Please design the panel that closes the front of a farm rover's sealed, welded hull and holds its controls. We need 50 a year.

Datum: the middle of the front face, at the floor's top. x runs aft, y to the rover's right, z up.
- The floor's edge runs from (0, ±135) to (80, ±215), then straight aft.
- The side walls, 3 mm aluminium with their outer faces at y = ±215, begin at x = 204.
- The top frame's underside is at z = 288.

On the front face, as (y, z):
- battery isolator, 22 mm thread, at (24, 219)
- meter, 50 x 29 mm insert, at (-60, 208), with M3 screws 78 mm apart on a level line
- two 16 mm push buttons at (-42, 166) and (-72, 166)

Rain and mud hit this face, and a hand works the isolator.

The panel must follow a five-sided front and weld tight to floor, walls and top frame. Five flat plates would do it, but with four upright corner welds to keep watertight. One 3 mm sheet with four 45 degree bends leaves only the two upright seams at the walls. It matches their thickness, so the seams are plain butt welds.

I choose 5052-H32 because it welds well and bends at an inside radius of 3 mm, equal to its thickness. The sheet is 288 mm high and fills the space between floor and frame.

All openings lie on the flat front, clear of the bends, so they are laser-cut before bending. The isolator gets 22.3 mm, the buttons 16.2 mm, and the meter 50.6 x 29.6 mm with 3.4 mm screw holes. That leaves 0.2 to 0.6 mm of play for fitting, while the flanges still cover the edges.

CAD program (build123d, mm):

```python
"""Nose panel."""

from functools import cache
from build123d import *

TUBE = 25
SHEET = 3
BELLY_Z = 427
FLOOR_Z = BELLY_Z + TUBE + SHEET
FRAME_Z = 743  # underside of the top frame
HULL_X, HULL_Y = 612, 215  # where the flank turns into the nose
FACET = 80
NOSE_X, NOSE_Y = HULL_X + FACET, HULL_Y - FACET
SEAM_X = 488  # side walls meet the nose and tail panels
ISOLATOR_AT, METER_AT, BUTTONS_AT = (24, 674), (-60, 663), ((-42, 621), (-72, 621))
METER_CUT, METER_SCREWS = (50, 29), 78
CLEAR = {3: 3.4, 4: 4.5, 5: 5.5, 6: 6.6, 8: 9, 10: 10.5, 12: 13}
BOTH = (-1, 1)


def outline(*corners):
    """A face through (x, y) corners; (x, y, r) is rounded."""
    with BuildSketch() as face:
        Polygon(*[c[:2] for c in corners], align=None)
        for x, y, r in (c for c in corners if len(c) > 2 and c[2]):
            fillet(face.vertices().sort_by_distance((x, y, 0))[0], r)
    return face.sketch if face.sketch.faces()[0].normal_at().Z > 0 else Sketch([-face.sketch.faces()[0]])


def mirrored(half):
    """The corners of an outline that is symmetric about the x axis, from those of one half."""
    return [*half, *[(c[0], -c[1], *c[2:]) for c in reversed(half) if c[1]]]


def inset(points, by):
    """An open line of straights, moved to its left."""
    ways = [(Vector(*b) - Vector(*a)).normalized() for a, b in zip(points, points[1:])]
    lefts = [Vector(-w.Y, w.X) for w in ways]
    moved = [Vector(*p) + (a + b) * (by / (1 + a.dot(b))) for p, a, b in zip(points, [lefts[0], *lefts], [*lefts, lefts[-1]])]
    return [(p.X, p.Y) for p in moved]


def folded(points, t, r):
    """The section of a folded sheet that lies to the left of a line of straights."""
    lefts = [(b[0] - a[0]) * (c[1] - b[1]) > (b[1] - a[1]) * (c[0] - b[0]) for a, b, c in zip(points, points[1:], points[2:])]
    near = [(*p, k) for p, k in zip(points, [0, *[r + t * left for left in lefts], 0])]
    far = [(*p, k) for p, k in zip(inset(points, t), [0, *[r + t * (not left) for left in lefts], 0])]
    return outline(*near, *reversed(far))


def block(length, width, z0, z1, r=0, at=(0, 0), mode=Mode.ADD, on=Plane.XY):
    corners = [(at[0] + a * length / 2, at[1] + b * width / 2, r) for a, b in ((-1, -1), (1, -1), (1, 1), (-1, 1))]
    extrude(on.offset(z0) * outline(*corners), z1 - z0, mode=mode)


def grid(dx, dy, at=(0, 0)):
    return [(at[0] + a * dx / 2, at[1] + b * dy / 2) for a in (BOTH if dx else (0,)) for b in (BOTH if dy else (0,))]


def facing(at, way):
    """A place whose z points this way."""
    return Plane(origin=at, z_dir=way).location


def drilled(places, d, depth, sink=0):
    """Holes that go down from each place; sink is the mouth of a 90 degree countersink."""
    with Locations(*places):
        Cylinder(d / 2, depth, align=(Align.CENTER, Align.CENTER, Align.MAX), mode=Mode.SUBTRACT)
        if sink:
            Cone(d / 2, sink / 2, (sink - d) / 2, align=(Align.CENTER, Align.CENTER, Align.MAX), mode=Mode.SUBTRACT)


WALL_H = FRAME_Z - FLOOR_Z


def end_panel():
    """The panel that wraps an end of the hull; its face lies on x = 0 and looks to -x."""
    half = [(NOSE_X - SEAM_X, HULL_Y), (FACET, HULL_Y), (0, NOSE_Y)]
    extrude(folded(mirrored(half), SHEET, SHEET), WALL_H)


def on_panel(points):
    return [facing((0, y, z - FLOOR_Z), (-1, 0, 0)) for y, z in points]


@cache
def make_nose_panel():
    with BuildPart() as panel:
        end_panel()
        drilled(on_panel([ISOLATOR_AT]), 22.3, SHEET)
        drilled(on_panel(BUTTONS_AT), 16.2, SHEET)
        drilled(on_panel(grid(METER_SCREWS, 0, METER_AT)), CLEAR[3], SHEET)
        block(METER_CUT[0] + 0.6, METER_CUT[1] + 0.6, 0, SHEET, 1, (METER_AT[0], METER_AT[1] - FLOOR_Z), Mode.SUBTRACT, Plane.YZ)
    return panel.part


result = make_nose_panel()
```
